Inside a robot figure's jacket, one upright on each side carries an arm. Sizes are from the table's surface, the figure's centre-plane and the shoulder axis (fore and aft).

- Table: two M6 bolts, 30 mm fore and aft, 102 mm from the centre-plane.
- Neck plate: underside at 342 mm, with bolts at the same places.
- Shoulder: axis at height 277 mm. A bearing housing bears on the upright's inner side, 131 mm from the centre-plane, with six M3 screws on a 50 mm circle (30 degrees from vertical, then every 60) and two 3 mm pins on it, above and below. A 38 mm shaft turns through the middle.
- Cross brace: against the same inner side, M4 bolts at heights 80 and 170 mm, on the axis line.
- The arm's lead passes 33 mm behind and 34 mm above the axis, with a plug of 14 x 9 x 11.5 mm.
- The arm held out gives a moment of 11 N m.
- Two a year, one left and one right.

A plate with a foot and a top flange meets all these faces, so the upright is one piece of 5 mm aluminium 5052-H32, cut on the laser and folded to a channel. The fine holes are drilled afterwards.

It is weakest level with the shoulder. There the 41 mm shaft hole and two screw holes leave 72 of its 120 mm. The stress is 11,000 / (72 x 5² / 6) = 37 MPa, far below the sheet's yield of about 190. Stiffness sets the thickness: a 3 mm plate would bend (5/3)³ = 4.6 times as far, and the hand would show it.

The flanges turn inward, 48 mm long, and reach the bolts 34 mm from the outer face. The lead's hole is 18 mm, because the plug measures 16.6 mm across its corners. It is repeated ahead of the axis, so the same piece serves left and right.

The part in build123d (millimetres):

```python
"""Frame upright, drawn as the right one: z = 0 is the table's surface, x = 0 the shoulder axis, with x to the rear, and y = 0 the upright's inner side, 131 from the figure's centre-plane, with y outward.
The places among the constants are the whole cart's: x from its front end, y from the centre-plane, z from the ground."""

import math
from build123d import *

TABLE_Z = 970
SHOULDER_X = 675
SHOULDER_Y = 216
SHOULDER_Z = 1247
NOD_Z = 1420
FRONT_PCD = 50
DOWEL_D = 3
DOWEL_DRILL = 2.8
DOWEL_FIT = 0.02
HOUSING_L = 15
HUB_HOLE = 41
HUB_L = 59
HUB_GRIP = 20
HUBS = {"Hub": (HUB_L, HUB_GRIP), "Neck hub": (82, 25), "Arm hub": (44, HUB_GRIP)}  # length, and what its screws pass through
BONE_T = 7
FRAME_T = 5
CRADLE_REACH = 33
UPRIGHT_W, FLANGE_W, FLANGE_HOLE, FRAME_BOLTS, FRAME_R = 120, 48, 34, 60, 6.5
TRAY_Z = 1095
CLEAR = {2: 2.4, 2.5: 2.9, 3: 3.4, 4: 4.5, 5: 5.5, 6: 6.6}
HUB_REACH, NECK_HUB_REACH = (CRADLE_REACH + BONE_T + HUBS[name][0] for name in ("Hub", "Neck hub"))
FRAME_Y = SHOULDER_Y - HUB_REACH + HOUSING_L - 1
BRIDGE_Z = NOD_Z - NECK_HUB_REACH + HOUSING_L - 1
SIDES = {"left": -1, "right": 1}
ALONG_X = Rot(0, 90, 0)


def sin(degrees):
    return math.sin(math.radians(degrees))


def cos(degrees):
    return math.cos(math.radians(degrees))


def frame(origin, x, z):
    return Plane(origin, x_dir=x, z_dir=z).location


def facing(point, out):
    """The place of a screw whose head lies at the point and looks along out."""
    return Plane(point, z_dir=out).location


def pitch_circle(diameter, count, start=0, z=0):
    return [Pos(diameter / 2 * cos(start + 360 * k / count), diameter / 2 * sin(start + 360 * k / count), z) for k in range(count)]


def rod(d, z0, z1, x=0, y=0):
    return Solid.make_cylinder(d / 2, abs(z1 - z0), Plane((x, y, min(z0, z1))))


def outline(points):
    return Face(Wire.make_polygon([Vector(*p) for p in points]))


def turned(profile):
    """A solid of revolution about z, from its (radius, z) corners."""
    return Solid.revolve(outline([(r, 0, z) for r, z in profile]), 360, Axis.Z)


def drill(places, d, depth, start=0, head=0, within=Location()):
    """Drills under each place, from start to depth below it, ending in the drill's point; head countersinks. within: where the piece lies among the places."""
    mouth = [(head / 2, -start), (d / 2, -start - (head - d) / 2)] if head else [(d / 2, -start)]
    tool = turned([(0, -start), *mouth, (d / 2, -depth), (0, -depth - 0.3 * d)])
    with Locations(*[within.inverse() * p for p in places]):
        add(tool, mode=Mode.SUBTRACT)


UP = (0, 0, 1)
BOTH = (-1, 1)
FRAME_FOOT = [Pos(SHOULDER_X + x * FRAME_BOLTS / 2, s * (FRAME_Y + FRAME_T - FLANGE_HOLE), TABLE_Z + FRAME_T) for s in BOTH for x in BOTH]


def bent(path, thickness, radius):
    """The section of a bent sheet whose middle runs through the corners of the path."""
    with BuildSketch() as section:
        with BuildLine():
            FilletPolyline(*path, radius=radius + thickness / 2)
        trace(line_width=thickness)
    return section.sketch


FRONT_HOLES = pitch_circle(FRONT_PCD, 6, 30)
FRONT_DOWELS = pitch_circle(FRONT_PCD, 2)


def ream(places, depth, tight, blind=False, within=Location()):
    """Holes for dowels: tight where the dowel is pressed in, easy where it slides."""
    d = DOWEL_D - DOWEL_FIT if tight else DOWEL_D + DOWEL_FIT
    drill(places, DOWEL_DRILL if blind else d, depth + 1.5 * blind + 0.5, within=within)
    if blind:
        add([rod(d, -depth, 0).moved(within.inverse() * p) for p in places], mode=Mode.SUBTRACT)


UPRIGHTS = [frame((SHOULDER_X, s * FRAME_Y, TABLE_Z), (s, 0, 0), UP) for s in BOTH]
UPRIGHT_H = BRIDGE_Z - TABLE_Z
BRIDGE_BOLTS = [p * Pos(0, 0, UPRIGHT_H) for p in FRAME_FOOT]
TRAY_BOLTS = [facing((SHOULDER_X, s * (FRAME_Y + FRAME_T), TRAY_Z + z), (0, s, 0)) for s in BOTH for z in (-45, 45)]
SHOULDERS = {side: frame((SHOULDER_X, s * SHOULDER_Y, SHOULDER_Z), (0, s, 0), (0, 0, s)) for side, s in SIDES.items()}
LEAD_HOLE_D = 18
ARM_LEAD_AT = (33, 34)


def housing_holes(joint, reach, within):
    """The holes of a frame plate that carries a turning joint."""
    face = joint * Pos(HOUSING_L - 1 - reach + FRAME_T, 0, 0) * ALONG_X
    drill([face], HUB_HOLE, FRAME_T + 1, within=within)
    drill([face * p for p in FRONT_HOLES], CLEAR[3], FRAME_T + 1, within=within)
    ream([face * p for p in FRONT_DOWELS], FRAME_T, tight=False, within=within)


t, inner = FRAME_T / 2, FRAME_T - FLANGE_W
with BuildPart() as part:
    extrude(Plane.YZ * bent([(inner, t), (t, t), (t, UPRIGHT_H - t), (inner, UPRIGHT_H - t)], FRAME_T, FRAME_R), amount=UPRIGHT_W / 2, both=True)
    housing_holes(SHOULDERS["right"], HUB_REACH, UPRIGHTS[1])
    drill([facing((s * ARM_LEAD_AT[0], FRAME_T, SHOULDER_Z - TABLE_Z + ARM_LEAD_AT[1]), (0, 1, 0)) for s in BOTH], LEAD_HOLE_D, FRAME_T + 1)
    drill([*FRAME_FOOT[2:], *BRIDGE_BOLTS[2:]], CLEAR[6], 2 * FRAME_T + 1, within=UPRIGHTS[1])
    drill(TRAY_BOLTS[2:], CLEAR[4], FRAME_T + 1, within=UPRIGHTS[1])

result = part.part
```
